Turning this screw sets the opening pressure of an oil pump's relief valve. It works through a fixed plug, and all depths run inward from the plug's outer face. The plug has a 12.3 mm bore down to 12.5 mm, then an M10 × 1.5 thread down to 23.5 mm. The screw's tip pushes a spring support with up to 168 N and must travel between 23.5 and 32.5 mm, with a positive stop at the inner end. Outside the plug, an M12 × 1.5 locknut 8 mm thick and then a closed cap with 21 mm of the same thread go on the screw. The fitter turns it by hand tool with the cap off. Oil reaches 80 °C. The shop needs 1,500 a year.

A positive inner stop is what shapes this screw. I give it two diameters: an M10 stem 20 mm long and an M12 end. With the tip 32.5 mm deep, the shoulder between them lands on the floor of the plug's 12.3 mm bore, so the spring can't be compressed further.

At 51 mm overall, 18.5 mm still stands outside the plug at that stop. The locknut takes 8 mm and the cap gets 10.5 mm. Wound fully out, 27.5 mm stands outside, and the end still fits in the cap.

A 5 mm hexagon socket, 6 mm deep, lets the fitter hold the screw while tightening the nut. The spring's 168 N goes straight into the M10 thread and doesn't reach the 7.8 mm undercut at the shoulder. The locknut does load the undercut, as it pulls the M12 end against the M10 thread. At 15 N·m the pull is about 15,000 / (0.2 × 12) = 6,250 N, or 131 MPa, and about 190 MPa with half the torque added as twist. Cold-drawn free-cutting steel yields at about 375 MPa, so it will do, but the nut must be tightened to 15 N·m and no more: the 80 N·m usual for an M12 screw of class 8.8 would pull the undercut apart. The screw is turned and threaded from bar, the socket broached and the surface blackened.

CAD program (CadQuery, mm):

```python
"""Adjusting screw; z = 0 is its tip, and z runs outward to the socket. Its M10 stem runs in the plug; the M12 end carries locknut and cap, and its shoulder ends the way in."""

from math import cos, radians, tan
import cadquery as cq

M10 = (10, 1.5, 8.5)
M12 = (12, 1.5, 10.5)
UNDERCUT_W = 2.5
ADJUSTER_L = 51
STEM_L = 20
STEM_UNDERCUT_D = 7.8
SOCKET_AF = 5
SOCKET_DRILL = 5.1
SOCKET_H = 6


def turned(*outline):
    """A solid of revolution about z; the outline is (diameter, z)."""
    return (
        cq.Workplane("XZ")
        .polyline([(d / 2, z) for d, z in outline])
        .close()
        .revolve(360, (0, 0, 0), (0, 1, 0))
    )


def point_length(d):
    return d / 2 / tan(radians(59))


def drilled(d, depth):
    """A blind hole down from z = 0, with the drill's point."""
    return turned((0, 0), (d, 0), (d, -depth), (0, -depth - point_length(d)))


stem, head, undercut = M10[0], M12[0], STEM_L - UNDERCUT_W
body = turned((0, 0), (stem - 2, 0), (stem, 1), (stem, undercut), (STEM_UNDERCUT_D, undercut), (STEM_UNDERCUT_D, STEM_L),
              (head, STEM_L), (head, ADJUSTER_L - 1), (head - 2, ADJUSTER_L), (0, ADJUSTER_L))
hexagon = (
    cq.Workplane("XY", origin=(0, 0, ADJUSTER_L))
    .polygon(6, SOCKET_AF / cos(radians(30)))
    .extrude(-SOCKET_H)
)

result = (
    body
    .cut(drilled(SOCKET_DRILL, SOCKET_H + 1).translate((0, 0, ADJUSTER_L)))
    .cut(hexagon)
)
```
